We need a conductor for the two outer poles of a 160 A busbar adapter, the same piece turned half round for the second pole. Measure lengthwise from the adapter's middle towards the pad, and depth from the housing's front face.

It needs a terminal at +68.5 and at -68.5, each with a clinched M8 nut in a 10.5 hole and its contact face at depth 2. The pad's contact face is at depth 34.5. The bar covers +41 to +71 in one pole and +49 to +79 in the other. A clamp with legs 16 apart inside straddles the pad, its screw at +68.5 or +51.5, pressing with up to 6 kN on a 12 mm foot. The clamp reaches 14 from its screw.

Another phase's bar lies between -19 and +19 at depth 34.5; keep 8 mm of air. The channel is 21 wide, with room from -83.6 to +86.5. Lose at most 2 W in the copper. Yearly need: 20,000.

One terminal falls directly in front of the pad, so the strip folds back under itself there; a flat end beside the pad has no room. I take copper ETP strip, 20 x 3, pierced and cropped in a die and then bent with 3 mm inside radii, equal to its thickness.

The long path is about 140 mm at some 56 mm², or 0.055 milliohm hot: 160² x 0.000055 = 1.4 W.

The ramp rises at 32 degrees and passes the other phase's bar with 12 mm of air. A steeper ramp would only add copper. The pad runs from 42.5 to 84.5 between bend corners, so it serves both bar positions. From 18 mm down the ramp, across the pad and into the fold, the strip narrows to 15.5, which leaves 0.25 each side inside the clamp. Twenty-six cross grooves, 0.2 deep, break the bar's oxide.

CAD program (build123d, mm):

```python
"""Outer conductor."""

from math import radians, tan
from build123d import *

BAR_PLANE = 34  # depth at which the housing's ribs end, just short of the bars
WALL = 2
POLE_PITCH = 35
LANES = (-POLE_PITCH, 0, POLE_PITCH)
BAR_PITCH, BAR_EDGE = 60, -11  # 60 mm system: bars 12 to 30 x 5 or 10; upper edge of the middle one
BAR_EDGES = (BAR_EDGE - BAR_PITCH, BAR_EDGE, BAR_EDGE + BAR_PITCH)
SCREW_INSET = 2.5  # the clamp screws press so far inside the bars' edges
SCREWS = [(x, edge + SCREW_INSET) for x, edge in zip(LANES, BAR_EDGES)]
TERMINAL_Y = -SCREWS[0][1]
FLOOR = 7
RAMP_ANGLE = 32
STRIP_W, PAD_W = 20, 15.5
STRIP_T, STRIP_R = 3, 3
STRIP_TOP = FLOOR - WALL
PAD_TOP = BAR_PLANE + 0.5  # the copper meets the bar before the ribs do
RUN_Z, PAD_Z = STRIP_TOP - STRIP_T / 2, PAD_TOP - STRIP_T / 2
STRIP_END = 83
FOLD_END = TERMINAL_Y - STRIP_W / 2  # the second terminal is folded under the pad
PAD_FROM = 42.5
PAD_TO = 84.5
RISE = PAD_Z - RUN_Z
OUTER_PATH = [(-STRIP_END, RUN_Z), (PAD_FROM - RISE / tan(radians(RAMP_ANGLE)), RUN_Z), (PAD_FROM, PAD_Z),
              (PAD_TO, PAD_Z), (PAD_TO, RUN_Z), (FOLD_END, RUN_Z)]
NECK_LEAD = 18  # the neck begins so far down the ramp, and runs on from the pad through these points
OUTER_NECK = [(PAD_TO, PAD_Z), (PAD_TO, 20)]
GROOVE_L, GROOVE_DEPTH, GROOVE_PITCH, GROOVES = 13, 0.2, 1.2, 26  # 90 degree vees, engraved and not coined
NUT_HOLE = 10.5
SIGNS = (-1, 1)
HANGING = (Align.CENTER, Align.CENTER, Align.MAX)


def rect(x0, x1, y0, y1, mode=Mode.ADD):
    """A rectangle in the open sketch, by its sides."""
    with Locations(((x0 + x1) / 2, (y0 + y1) / 2)):
        Rectangle(abs(x1 - x0), abs(y1 - y0), mode=mode)


def pad_groove():
    with BuildPart() as groove:
        with BuildSketch(Plane.YZ):
            Polygon((-GROOVE_DEPTH, 0), (0, -GROOVE_DEPTH), (GROOVE_DEPTH, 0), align=None)
        extrude(amount=GROOVE_L / 2, both=True)
        with PolarLocations(GROOVE_L / 2, 2):
            Cone(0, GROOVE_DEPTH, GROOVE_DEPTH, align=HANGING)
    return groove.part


path = OUTER_PATH
neck = OUTER_NECK

corners, groove = [Vector(0, y, z) for y, z in path], pad_groove()
with BuildPart() as strip:
    with BuildLine() as middle:
        FilletPolyline(corners, radius=STRIP_R + STRIP_T / 2)
    with BuildSketch(Plane(corners[0], x_dir=(1, 0, 0), z_dir=(0, 1, 0))):
        Rectangle(STRIP_W, STRIP_T)
    sweep(path=middle.wire())
    # neck between the clamp's legs
    start = corners[2] + (corners[1] - corners[2]).normalized() * NECK_LEAD
    with BuildLine() as necked:
        FilletPolyline([start, corners[2], *[Vector(0, y, z) for y, z in neck]], radius=STRIP_R + STRIP_T / 2)
    with BuildSketch(Plane(start, x_dir=(1, 0, 0), z_dir=corners[2] - start)):
        for s in SIGNS:
            rect(s * PAD_W / 2, s * STRIP_W, -STRIP_T, STRIP_T)
    sweep(path=necked.wire(), mode=Mode.SUBTRACT)
    with Locations((0, (path[2][0] + path[3][0]) / 2, PAD_TOP)), GridLocations(0, GROOVE_PITCH, 1, GROOVES):
        add(groove, mode=Mode.SUBTRACT)
    with BuildSketch():
        with GridLocations(0, 2 * TERMINAL_Y, 1, 2):
            Circle(NUT_HOLE / 2)
    extrude(amount=STRIP_TOP, mode=Mode.SUBTRACT)

result = strip.part
```
